- Top member of the frame in which a vehicle's drive wheel slides up and down.
- Datum: centre of its underside.
- It rests on two uprights, 16 x 32 mm in plan, centred at y = ±74 mm, each with two M5 threads at x = ±9 mm.
- Two 12 mm guide rods come up at y = ±46 mm; their upper ends need side support and can be cut to length.
- A coil spring, 20 mm outside, surrounds each rod. Its lower end is 23 mm below the datum and it must be 36 mm long there; up to 121 N each.
- A rubber buffer with an M6 stud hangs in the middle.
- A sheet bridge with electronics screws on top at y = ±62 mm, M5, and needs a flat face.
- Worst upward load, springs and buffer together: 610 N.
- 80 a year.

The springs settle the depth. They need 36 mm but have only 23 mm below the underside, so each sits in a pocket 13 mm deep and 22 mm wide. In a bar 20 mm thick that leaves a 7 mm floor, whose 12.1 mm hole steadies the rod's end.

The bar is 32 x 164 mm, flush with the outsides of the uprights, milled from 6061-T6; 80 a year do not justify a casting pattern. The upright screws sink 10 mm into counterbores so that the sheet bridge lies flat.

With all 610 N in the middle of the 148 mm span, the moment is 22.6 N m. Beside the M6 hole the section is 26 x 20 mm, which gives 13 MPa. At a spring pocket the moment is 8.5 N m; the two 5 mm side walls alone would carry it at 13 MPa. A lead-in on each rod hole helps the bridge down over both rods at once.

The part in FreeCAD (millimetres):

```python
"""Guide bridge."""

import FreeCAD as App
import Part
from FreeCAD import Vector

CLEAR = {3: 3.4, 4: 4.5, 5: 5.5, 6: 6.6, 8: 9}  # ISO 273 medium
PITCH = {3: 0.5, 4: 0.7, 5: 0.8, 6: 1, 8: 1.25}
GUIDE_W = 32
ROD_D = 12
ROD_Y = 46
ROD_SLIP = 0.1
UPRIGHT_T = 16
UPRIGHT_Y = 74
UPRIGHT_SCREW_X = 9
BRIDGE_L, BRIDGE_T, BRIDGE_SCREW_Y, BRIDGE_THREAD, BRIDGE_SINK = 2 * UPRIGHT_Y + UPRIGHT_T, 20, 62, 11, 10
SPRING_SEAT_D = 22
SPRING_SEAT = 13
UPRIGHT_SCREWS = [(x, y) for y in (-UPRIGHT_Y, UPRIGHT_Y) for x in (-UPRIGHT_SCREW_X, UPRIGHT_SCREW_X)]
COUNTERBORE_D = 10
LEAD_IN = 0.5


def mouths(part, d):
    """The edges of all bores of that diameter."""
    return [e for e in part.Edges if isinstance(e.Curve, Part.Circle) and abs(2 * e.Curve.Radius - d) < 0.001]


bridge = Part.makeBox(GUIDE_W, BRIDGE_L, BRIDGE_T, Vector(-GUIDE_W / 2, -BRIDGE_L / 2, 0))
for y in (-ROD_Y, ROD_Y):
    bridge = bridge.cut(Part.makeCylinder(SPRING_SEAT_D / 2, SPRING_SEAT, Vector(0, y, 0)))
    bridge = bridge.cut(Part.makeCylinder((ROD_D + ROD_SLIP) / 2, BRIDGE_T, Vector(0, y, 0)))
bridge = bridge.cut(Part.makeCylinder(6 / 2, BRIDGE_T))
for x, y in UPRIGHT_SCREWS:
    bridge = bridge.cut(Part.makeCylinder(COUNTERBORE_D / 2, BRIDGE_SINK, Vector(x, y, BRIDGE_T - BRIDGE_SINK)))
    bridge = bridge.cut(Part.makeCylinder(CLEAR[5] / 2, BRIDGE_T, Vector(x, y, 0)))
for y in (-BRIDGE_SCREW_Y, BRIDGE_SCREW_Y):
    bridge = bridge.cut(Part.makeCylinder(5 / 2, BRIDGE_THREAD, Vector(0, y, BRIDGE_T - BRIDGE_THREAD)))
    bridge = bridge.cut(Part.makeCylinder((5 - PITCH[5]) / 2, BRIDGE_T, Vector(0, y, 0)))
bridge = bridge.removeSplitter()
seat_edges = [e for e in mouths(bridge, ROD_D + ROD_SLIP) if abs(e.Curve.Center.z - SPRING_SEAT) < 0.001]
bridge = bridge.makeChamfer(LEAD_IN, seat_edges)

result = bridge
Part.show(result)
```
